The worm screws into a cork 38 to 49 mm long, in an 18.5 mm bore, and pulls it out with up to 450 N; screwing takes about 1 N m. It turns on a 3 mm pin, the datum, in a 1.3 mm gap between steel plates. A flat spring presses on its heel with 70 to 95 N, on a line 2.74 mm from the pin's centre. The heel must hold the worm folded and at 90°, lift the spring by only about 0.3 mm between, and ease it near 130°. There the worm's flank stops on a 3.5 mm pin whose centre is 7.7 mm from the datum. Folded, it has a space 70 mm long and 12 mm wide. It must slide easily through cork and resist wine. 100,000 a year.

An open coil holds more cork than a solid screw of the same width and doesn't bore out the middle. This one has 4.85 turns at 10 mm pitch, so 48.5 mm of coil for the longest cork. It is 9 mm outside, and the last half turn tapers to a needle.

It is one 2.8 mm wire of 420 stainless, formed soft, then hardened and coated with black PTFE. One end is pressed flat into a tang 5.5 × 1.1 mm, which uses the wire's whole section and fits the gap, so there is no joint to fail.

The heel has flats for folded and square, a 3.05 mm round between them, and a third flat for the end of the swing.

The pull twists the wire with 450 N × 3.1 mm, or 324 MPa of shear. The tight coil raises the stress on its inside, where I estimate a margin of only 1.0 to 1.2.

CAD program (FreeCAD, mm):

```python
"""Worm. Pivot at the origin, hanging down -z."""

import FreeCAD as App
import Part
from FreeCAD import Vector

WORM_STOP = 130
PIVOT_HOLE = 3.1
WIRE_D = 2.8
COIL_R, PITCH, TURNS = 3.1, 10, 4.85
COIL_AXIS, COIL_START, LEAD_IN = -1.6, 18.3, 72  # the axis beside the pivot; how far down and round the true helix begins
NEEDLE_TURNS, NEEDLE_TIP_D = 0.5, 0.2
TANG_T, TANG_W, RUN_OUT = 0.4 * WIRE_D, 1.96 * WIRE_D, 1.2 * WIRE_D
FLAT_END, SHOULDER_AT, SHOULDER_R = 8.4, 9.8, 0.6
HEEL_R = 3.05  # the round between the flats for folded and square; a third flat eases the back spring at the end of a stroke


def helix(start, turns):
    """The worm's centre line over so many turns from start."""
    wire = Part.makeHelix(PITCH, PITCH * turns, COIL_R)
    wire.Placement = App.Placement(
        Vector(COIL_AXIS, 0, -COIL_START - start * PITCH),
        App.Rotation(Vector(1, 0, 0), 180) * App.Rotation(Vector(0, 0, 1), LEAD_IN + 360 * start),
    )
    return wire


COIL, NEEDLE = helix(0, TURNS - NEEDLE_TURNS), helix(TURNS - NEEDLE_TURNS, NEEDLE_TURNS)


def station(wire, along):
    """Point and tangent at a fraction of a helix."""
    edge = wire.Edges[0]
    u = edge.FirstParameter + along * (edge.LastParameter - edge.FirstParameter)
    return edge.valueAt(u), edge.tangentAt(u)


def circle(radius, centre, normal):
    return Part.Wire(Part.makeCircle(radius, centre, normal))


def needle_radius(along):
    return (WIRE_D - (WIRE_D - NEEDLE_TIP_D) * along ** 1.2) / 2


back = Vector(0, TANG_T / 2, 0)
forward = Vector(0, -1, 0)
stop_flat = Part.makeBox(HEEL_R, TANG_T, TANG_W, Vector(TANG_W / 2, -TANG_T / 2, -TANG_W / 2))
stop_flat.rotate(Vector(0, 0, 0), forward, WORM_STOP)
tang = (
    Part.makeCylinder(HEEL_R, TANG_T, back, forward)
    .common(Part.makeBox(TANG_W, TANG_T, TANG_W, Vector(-TANG_W / 2, -TANG_T / 2, -TANG_W / 2)))
    .cut(stop_flat)
    .fuse(Part.makeBox(TANG_W, TANG_T, FLAT_END, Vector(-TANG_W / 2, -TANG_T / 2, -FLAT_END)))
    .cut(Part.makeCylinder(PIVOT_HOLE / 2, TANG_T, back, forward))
    .removeSplitter()
)

corners = [
    Vector(-TANG_W / 2, -TANG_T / 2, -FLAT_END),
    Vector(TANG_W / 2, -TANG_T / 2, -FLAT_END),
    Vector(TANG_W / 2, TANG_T / 2, -FLAT_END),
    Vector(-TANG_W / 2, TANG_T / 2, -FLAT_END),
]
tang_end = Part.Wire([Part.makeLine(a, b) for a, b in zip(corners, corners[1:] + corners[:1])])
lead_start = Vector(0, 0, -FLAT_END - RUN_OUT)
wire_end = circle(WIRE_D / 2, lead_start, Vector(0, 0, 1))
run_out = Part.makeLoft([tang_end, wire_end], True)

shoulder = Part.makeBox(
    WIRE_D, 2 * WIRE_D, 2 * RUN_OUT,
    Vector(-1.5 * WIRE_D, -WIRE_D, -SHOULDER_AT - 2 * RUN_OUT),
)
shoulder = shoulder.makeFillet(
    SHOULDER_R,
    [e for e in shoulder.Edges if abs(e.tangentAt(e.FirstParameter).y) > 0.9],
)

coil_start, coil_tangent = station(COIL, 0)
lead_path = Part.BSplineCurve()
lead_path.interpolate(
    Points=[lead_start, coil_start],
    InitialTangent=Vector(0, 0, -1),
    FinalTangent=coil_tangent,
)
lead = Part.Wire(lead_path.toShape()).makePipeShell([wire_end], True, False)

coil = COIL.makePipeShell([circle(WIRE_D / 2, coil_start, coil_tangent)], True, True)

# the needle's seam carries on from the coil's and runs on without twist
needle_start, heading = station(NEEDLE, 0)
seam = min(coil.Vertexes, key=lambda v: v.Point.distanceToPoint(needle_start)).Point - needle_start
sections = []
for along in [k / 8 for k in range(9)]:
    centre, tangent = station(NEEDLE, along)
    seam = App.Rotation(heading, tangent).multVec(seam)
    heading = tangent
    section = Part.makeCircle(needle_radius(along))
    section.Placement = App.Placement(centre, App.Rotation(seam, tangent.cross(seam), tangent, "ZXY"))
    sections.append(Part.Wire(section))
needle = Part.makeLoft(sections, True, False, False, 8)

# coil and needle meet in a full disc: leave it out of both and sew the skins together
body = tang.fuse(run_out).cut(shoulder).fuse(lead).fuse(coil)
skin = Part.Compound(
    [f for f in body.Faces + needle.Faces if f.CenterOfMass.distanceToPoint(needle_start) > 0.01]
)
skin.sewShape(0.001)

result = Part.Solid(skin.Shells[0])
Part.show(result)
```
